A classroom instrument tilts on a friction hinge, and this nut sets the friction. It stays in full view on the side of the stand.
- It runs on an M4 bolt whose thread reaches 4.2 mm beyond the seat.
- The seat is a flat, spot-faced recess of 12.5 mm diameter, about 1.4 mm deep, in a painted casting.
- Clamping force is 570 N, held for years and reset now and then by a teacher.
- Pupils must not be able to undo it with fingers, a coin or ordinary pliers.
- No sharp edges; dry rooms and much handling.
- Quantity: 20,000 a year.

Anything with flats or a slot invites pupils to undo it, so the nut is round and takes a pin spanner. It is turned from brass bar, tapped M4 and chromed.

At 12 mm diameter it fills the 12.5 mm recess, but stands 2.6 mm proud. Pliers find less than 2 mm of smooth, round rim there; whether they can still turn it must be tried. It is 4 mm thick, which uses the bolt's thread and hides its end almost flush. That is far more thread than 570 N needs.

Two 2 mm holes, 8.4 mm apart, take the spanner. They are 1.6 mm deep plus the drill's point, so they don't break through to the seat. There is 1.2 mm of metal between each hole and the thread. The outer edge is rounded by 0.8 mm, up to the edge of the holes, so nothing catches a hand.

The model, in CadQuery:

```python
"""Hinge nut."""

import cadquery as cq

HINGE_NUT_D, HINGE_NUT_T, HINGE_NUT_R, SPANNER_D, SPANNER_R, SPANNER_DEEP = 12, 4, 0.8, 2, 4.2, 1.6
HINGE_THREAD = 4


def bore(at, d, depth):
    """A drill going down from a point, with the drill's point."""
    return (
        cq.Workplane("XZ", origin=at)
        .polyline([(0, 0), (-d / 2, 0), (-d / 2, -depth), (0, -depth - 0.3 * d)])
        .close()
        .revolve(360, (0, 0), (0, 1))
    )


nut = (
    cq.Workplane("XY")
    .circle(HINGE_NUT_D / 2)
    .extrude(HINGE_NUT_T)
    .edges(">Z")
    .fillet(HINGE_NUT_R)
    .faces(">Z")
    .workplane(origin=(0, 0, HINGE_NUT_T))
    .hole(HINGE_THREAD)
)
for side in (-1, 1):
    nut = nut.cut(bore((side * SPANNER_R, 0, HINGE_NUT_T), SPANNER_D, SPANNER_DEEP))

result = nut
```
